A return roller holds up the upper run of a rubber track. Its axle sticks out from the robot's hull side and is held at that end only.

Measured outward from the hull side's outer face:
- the hull side is 8 mm thick, with a 20.3 mm hole; there is spanner room inside
- two 6205 bearings (25 × 52 × 15) with a spacer between them fill 78 to 152 mm
- a seal with a 32 mm bore sits at 70 to 77 mm
- the roller begins at 52 mm; nearer the hull the space is free
- the bearings must be held against sliding off

Load: 800 N downward at 115 mm, when the belt pulls hardest in reverse. Mud and water reach the axle. It must be replaceable with hand tools. 160 a year.

At the hull face the load makes 800 × 0.115 = 92 N m. A thread alone shouldn't carry that in bending, so a 42 mm collar is drawn against the plate. Across its narrow side the edge is 18 mm out, so with 5.1 kN of clamping or less the collar would tip right over it. Keeping the whole face shut takes more: round the hole and between the flats it has 974 mm² and a section modulus of 6,220 mm³, so 92,000 × 974 / 6,220 = 14.4 kN. That is 59 MPa in the thread's 245 mm², which an M20 gives easily. The stub is 32 mm long: 8 mm of plate and 24 mm for a lock nut.

Two flats, 36 mm apart, let a spanner hold the collar from outside while the nut is tightened.

From the collar a cone runs down to 32 mm for the seal, then a shoulder at 78 mm steps to the 25 mm bearing seat. At the cone's end the stress is 800 × 87 / 3,217 = 22 MPa, so plain C45 serves, zinc-plated against the wet. A groove for a standard circlip holds the bearings.

It is turned on a centre, whose small hole stays in the outer end, then threaded and milled for the flats.

CAD program (OpenSCAD, mm):

```openscad
// Roller axle.

$fn = 96;

HULL_HALF = 410;
TRACK_X = 525;
STUB_D = 20;
STUB_L = 32;
SPANNER_FLATS = 36;
FLATS_L = 30;
BEARING_6205 = [25, 52, 15];
BEARING_SPAN = 74;
CENTRE_HOLE = [5, 4.33];
BEARING_X = [TRACK_X - BEARING_SPAN / 2, TRACK_X + BEARING_SPAN / 2];
WHEEL_SEAL = [32, 52, 7];
CIRCLIP_25 = [23.9, 1.2, 30];  // DIN 471: groove, thickness, outside
eps = 0.01;

// A turned piece, from its half section: [diameter, z] in order.
module turned(points) {
    rotate_extrude()
        polygon([for (p = points) [p[0] / 2, p[1]]]);
}

// A shaft's end beyond a DIN 471 groove that begins at z, with a centre hole.
function clip_end(d, z, clip) =
    let (groove = clip[0], groove_end = z + clip[1] + 0.1)
    [
        [d, z], [groove, z], [groove, groove_end], [d, groove_end],
        [d, z + 4], [d - 2, z + 5],
        [CENTRE_HOLE[0], z + 5], [0, z + 5 - CENTRE_HOLE[1]]
    ];

// The end of an axle that carries a seal, and two 6205 bearings about the track's middle.
function wheel_seat(origin) =
    let (start = BEARING_X[0] - origin)
    concat(
        [[WHEEL_SEAL[0], start - 1], [WHEEL_SEAL[0] - 1, start], [BEARING_6205[0], start]],
        clip_end(BEARING_6205[0], start + BEARING_SPAN + 0.1, CIRCLIP_25)
    );

// The M20 end of a pin that passes through the hull side.
function hull_stub() =
    [[0, -STUB_L], [STUB_D - 4, -STUB_L], [STUB_D, 2 - STUB_L], [STUB_D, 0]];

// On the collar of the open pin; a spanner holds it there against its lock nut.
module spanner_flats() {
    for (way = [0, 1])
        mirror([0, way, 0])
            translate([-SPANNER_FLATS / 2, SPANNER_FLATS / 2, -eps])
                cube([SPANNER_FLATS, 10, FLATS_L + eps]);
}

difference() {
    turned(concat(
        hull_stub(),
        [[42, 0], [42, 16], [WHEEL_SEAL[0], 28]],
        wheel_seat(HULL_HALF)
    ));
    spanner_flats();
}
```
